Please design the cover for the open end of a tool changer's steel boss. It keeps dirt off the locking cam and is the face people see when no tool is on.

Heights are from the changer's housing. The boss has an 18 mm bore and ends at 15; nothing may stand above that. Two M2 threaded holes enter the bore from opposite sides at height 13.

Inside, a cam moves along the axis. At its foremost, a 6.5 mm nut reaches 12.1. The cam's nose reaches 11.8 at 11.6 across and is 12.6 across at height 11. A screw on the axis, which turns to move the cam but doesn't itself move along, ends at 12.0, and a 1.5 mm hexagon key must get to its end from outside. No locking force reaches the cover. It has to come out forwards for service. Yearly need: 500.

Nothing loads this cover, so looks, rust and easy turning decide: stainless 303 from bar, polished on the face that shows.

It is 17.96 across, a sliding fit in the 18 mm bore, and runs from 11 to 14.9, just below the rim. A groove 2.1 wide at height 13 takes the tips of the two M2 screws. Because it runs all round, the cover can go in at any angle.

The underside has a recess 13.4 across, up to 12.4. That clears the nut by 0.3 mm at its foremost and leaves 0.4 mm round the cam's nose at height 11.

A 3.4 mm hole on the axis passes the hexagon key, with a 4 mm step 1 deep at its mouth. The hole stays open, which is the price of access without taking the cover off.

CAD program (CadQuery, mm):

```python
"""End cap."""

import cadquery as cq

EDGE_BREAK = 0.2
SLIP = 0.04
LEAD_IN = 0.3
BOSS_BORE = 18
CAP_TOP, CAP_HOLE, CAP_STEP_D, CAP_STEP_DEEP, SET_SCREW_Z = 14.9, 3.4, 4, 1, 13
CAP_BOTTOM, CAP_RECESS_D, CAP_RECESS_Z, CAP_GROOVE_D, CAP_GROOVE_W = 11, 13.4, 12.4, 15, 2.1

CAP_R = (BOSS_BORE - SLIP) / 2
CAP_PROFILE = [(CAP_STEP_D / 2 + EDGE_BREAK, CAP_TOP), (CAP_R - 0.2, CAP_TOP), (CAP_R, CAP_TOP - 0.2), (CAP_R, SET_SCREW_Z + CAP_GROOVE_W / 2), (CAP_GROOVE_D / 2, SET_SCREW_Z + CAP_GROOVE_W / 2),
               (CAP_GROOVE_D / 2, SET_SCREW_Z - CAP_GROOVE_W / 2), (CAP_R, SET_SCREW_Z - CAP_GROOVE_W / 2), (CAP_R, CAP_BOTTOM + LEAD_IN), (CAP_R - LEAD_IN, CAP_BOTTOM),
               (CAP_RECESS_D / 2, CAP_BOTTOM), (CAP_RECESS_D / 2, CAP_RECESS_Z), (CAP_HOLE / 2, CAP_RECESS_Z), (CAP_HOLE / 2, CAP_TOP - CAP_STEP_DEEP), (CAP_STEP_D / 2, CAP_TOP - CAP_STEP_DEEP),
               (CAP_STEP_D / 2, CAP_TOP - EDGE_BREAK)]

cap = cq.Workplane("XZ").polyline(CAP_PROFILE).close().revolve(360, (0, 0, 0), (0, 1, 0))

result = cap
```
